A small test rover and its trailer need a piece that passes torque between each axle and its wheel. Distances run outward along the axle from the outer face of the wheel bearing.

- Axle: 8 mm, with a 3 mm cross pin, 16 mm long, pressed through it at 7 mm.
- Bearing: the piece bears on the inner ring only, which is 8 mm inside and 10.6 outside. The seal and outer ring lie at the same level.
- Wheel: a hexagon socket, 17.3 mm across flats, from 3 mm to its floor at 12 mm.
- An M8 nut presses the wheel's centre inward. It must clamp wheel, this piece and the bearing's inner ring as one stack.
- Torque: 6.2 N m, the whole drive's peak on one wheel.
- Sand and dust. 24 a year.

The wheel wants a hexagon, so I start from 17 mm hexagon bar in 6061-T6. That leaves the lathe only the bore, the ends and a short boss. The bar gives 0.3 mm of play in the socket.

The piece is 12 mm long, from bearing to socket floor. Its first millimetre is turned down to 10.4 mm, so it touches the inner ring and nothing that stands still. The bore is 8.03 mm, a close slide on the axle.

The cross hole is 3.2 mm for a 3 mm pin. This play matters: a tight pin would take the nut's force itself, and the stack would stay loose. The hole runs from flat to flat, so the 16 mm pin lies half a millimetre below each face and the socket keeps it in.

At 6.2 N m each half of the pin presses with about 520 N on 3 x 4 mm, or 43 MPa, which the aluminium carries easily.

The model, in CadQuery:

```python
"""Hexagon hub. z runs outward along the axle, and the bearing's outer face is at z = 31."""

from math import sqrt
import cadquery as cq

PIN_CLEAR = 3.2
HUB_HEX = 17
HUB_SEAT = 11
WHEEL_OFFSET = 32  # the middle of the tyre, from z = 0
HEX_FACE = 31
HEX_PIN = 38

HEX_END = WHEEL_OFFSET + HUB_SEAT
HEX_BOSS = 10.4
HEX_BORE = 8.03

hub = (
    cq.Workplane("XY", origin=(0, 0, HEX_FACE + 1))
    .polygon(6, 2 * HUB_HEX / sqrt(3))
    .extrude(HEX_END - HEX_FACE - 1)
    .union(cq.Workplane("XY", origin=(0, 0, HEX_FACE)).circle(HEX_BOSS / 2).extrude(1))
    .cut(cq.Workplane("XY", origin=(0, 0, HEX_FACE)).circle(HEX_BORE / 2).extrude(HEX_END - HEX_FACE))
)

# with play on the pin, so that the wheel nut presses the hub against the inner ring
pin_hole = cq.Workplane("XZ", origin=(0, 0, HEX_PIN)).circle(PIN_CLEAR / 2).extrude(HUB_HEX, both=True)

result = hub.cut(pin_hole)
```
